- Fixed half of the hinge that carries a drone's folding arm.
- Datum: centre of the face that the open arm abuts. x runs out along the arm, y toward the fold side, z up.
- Frame face at x = -14, with four M6 screws on a 50 mm circle at 45 degrees, put in from the arm side. A 30 mm cable way runs through the centre.
- The arm's lug, 30 mm high over its bushes, turns 120 degrees on an 8 mm bolt at (10, 42). Folded, its heel stops at y = 31.
- The bolt's nut bears at z = -27.5. A 12 mm bush, 16 mm long, enters from above to press on the lug.
- An M6 latch screw swings 42.5 degrees in a 10 mm cross nut at (-7, -42).
- A 6 mm switch passes through at y = -30.
- Loads: 155 N m of bending, upward on two arms and downward on the other two, where the part is mounted upside down; latch pull 2.7 kN; 4 kN from the pressing bush, which the bolt's nut carries into the lower cheek.
- Outdoors, wet. 100,000 a year.

A failure here loses the arm, so I forge the part in 6061-T6 rather than cast it. The forging is drawn along the arm, so the plate and the fork come from one pair of dies. Milling then finishes the abutting face, fork and slots.

The plate is 14 mm thick. Counterbores 6.5 mm deep sink the M6 heads below the face, so the arm can close on it.

The fork is 55 mm high with a 30.2 mm gap, which leaves two 12.4 mm cheeks for the bolt. The upper cheek is reamed to 12 mm for the pressing bush. The fork's floor is the stop for the folded arm.

The nut bears on a washer let into the lower cheek. An M6 nut's face can be as little as 8.9 mm across, which round the 8 mm bore alone leaves π/4 × (8.9² − 8²) = 12 mm². There 4 kN would press with about 335 MPa, and 6061-T6 yields at 275 MPa, so the nut would sink in and the bush would lose its force. The cheek therefore has a counterbore from below, 13 mm across and 1.6 mm deep, for a stainless M6 washer 12 mm across and 1.6 mm thick. That brings the pressure down to 64 MPa and keeps the nut at z = -27.5. The bolt's 8 mm shoulder ends at z = -25.3, 0.6 mm short of the washer.

The latch screw swings in a 7.4 mm window. The cross nut's bore leaves only 2 mm of metal in front of it, so that spot belongs in the load test. Pin bores are reamed and masked, the rest is anodised.

The part in CadQuery (millimetres):

```python
"""Hinge root."""

import math
import cadquery as cq

CLEAR = {3: 3.4, 4: 4.5, 5: 5.5, 6: 6.6, 8: 8.2}
HINGE_H = 55
HEAD_D = 58
ROOT_T = 14
FLANGE_T = 20
WAY_D = 30
HINGE_PCD = 50
FORGE_DRAFT, FORGE_STOCK, FORGE_R, ROOT_PARTING = 3, 1, 1.5, -7  # both halves are forged along the arm
PIVOT = (10, 42)
PIVOT_D = 8
FORK_GAP = 30.2
FORK_FLOOR = 31
DRAG_D = 12
DRAG_L = 16
NUT_SEAT_D, NUT_SEAT_DEEP = 13, 1.6  # for the washer under the bolt's nut
SWING = (-7, -42)
EAR_H = 26
EYE_GAP = 7.4
EYE_SLOT_END = -37
BARREL_D = 10
SWING_OPEN = 42.5
HALL_Y = -30


def polar(r, degrees):
    return r * math.cos(math.radians(degrees)), r * math.sin(math.radians(degrees))


def circle_of(d, count=4, start=45):
    return [polar(d / 2, start + 360 * k / count) for k in range(count)]


def both(half):
    """The points of the lower half, then those of the upper half."""
    return [*((p[0], -p[1], *p[2:]) for p in half), *reversed(half)]


def outline(corners):
    """A polygon with round corners; a corner is (x, y) or (x, y, its own radius)."""
    points = [c[:2] for c in corners]
    sketch = cq.Sketch().polygon([*points, points[0]])
    for c in corners:
        if len(c) > 2:
            corner = cq.selectors.NearestToPointSelector((c[0], c[1], 0))
            sketch = sketch.reset().vertices(corner).fillet(c[2])
    return sketch.reset()


ROOT_BACK, FORK_FACE = -ROOT_T - FORGE_STOCK, 32.5
ROOT_PROFILE = [(ROOT_BACK, -57.5, 3), (ROOT_PARTING, -58), (FORGE_STOCK, -57.5, 3), (FORGE_STOCK, FORK_FACE, 3), (19, 33.5, 8), (19, 51, 8),
                (ROOT_PARTING, 52.5), (-11, 52, 4), (ROOT_BACK, 37, 4)]
ROOT_FACE = [(-62, 13.5), (-34, 13.5, 6), (-25, 26, 8), (32, 29.5, 20), (56, 29.5)]  # (y, z) on the parting, from the latch's fork to the pivot's


def forged(face, profile, parting):
    """What lies inside a plan profile and a face (y, z), which is drafted both ways from the parting."""
    plan = cq.Workplane("XY", origin=(0, 0, -HEAD_D)).placeSketch(outline(profile)).extrude(2 * HEAD_D)
    return (
        cq.Workplane("YZ", origin=(parting, 0, 0))
        .placeSketch(outline(both(face)))
        .extrude(30, taper=FORGE_DRAFT)
        .mirror("YZ", (parting, 0, 0), union=True)
        .intersect(plan)
        # the rims, where the plan profile's upright faces meet the drafted ones
        .faces()
        .filter(lambda f: abs(f.normalAt().z) < 1e-3)
        .edges()
        .filter(lambda e: abs(e.Center().z) > 1)
        .fillet(FORGE_R)
    )


def eye_window():
    """The latch screw swings in it, and stops at its outer end."""
    opened = math.radians(SWING_OPEN)
    end = SWING[1] - 3 / math.cos(opened) + SWING[0] * math.tan(opened)
    return (
        cq.Workplane("XY", origin=(0, (EYE_SLOT_END + end) / 2, 0))
        .box(2 * FLANGE_T, EYE_SLOT_END - end, EYE_GAP)
        .edges("|X")
        .fillet(3.2)
    )


def root_land():
    """The milled face that the head abuts."""
    return cq.Workplane("XY", origin=(0, -66, 0)).box(FLANGE_T, FORK_FACE + 66, 76, centered=(False, False, True))


def fork_slots():
    """The gap of the pivot's fork, and the cuts that face its cheeks outside."""
    pitch = (HINGE_H + FORK_GAP) / 2
    return (
        cq.Workplane("XY", origin=(0, FORK_FLOOR, 0))
        .pushPoints([(0, 0, -pitch), (0, 0, 0), (0, 0, pitch)])
        .box(2 * FLANGE_T, 60 - FORK_FLOOR, FORK_GAP, centered=(True, False, True))
    )


back = cq.Workplane("YZ", origin=(-ROOT_T, 0, 0)).rect(4 * HEAD_D, 4 * HEAD_D).extrude(-5 * FORGE_STOCK)

root = (
    forged(ROOT_FACE, ROOT_PROFILE, ROOT_PARTING)
    .cut(back)
    .cut(root_land())
    .cut(fork_slots())
    .cut(eye_window())
)

# cable way, hall sensor and screws, from the milled face
root = (
    root.copyWorkplane(cq.Workplane("YZ"))
    .pushPoints([(0, 0)])
    .cskHole(WAY_D, WAY_D + 2, 90)
    .pushPoints([(HALL_Y, 0)])
    .hole(6.1)
    .pushPoints(circle_of(HINGE_PCD))
    .cboreHole(CLEAR[6], 11, 6.5)
)

# pivot, latch barrel and nut seat
root = (
    root.copyWorkplane(cq.Workplane("XY", origin=(*PIVOT, HINGE_H / 2)))
    .pushPoints([(0, 0)])
    .cboreHole(PIVOT_D, DRAG_D, DRAG_L)
    .copyWorkplane(cq.Workplane("XY", origin=(*SWING, EAR_H / 2 + 1)))
    .pushPoints([(0, 0)])
    .hole(BARREL_D)
)
nut_seat = cq.Workplane("XY", origin=(*PIVOT, -HINGE_H / 2)).circle(NUT_SEAT_D / 2).extrude(NUT_SEAT_DEEP)

result = root.cut(nut_seat)
```
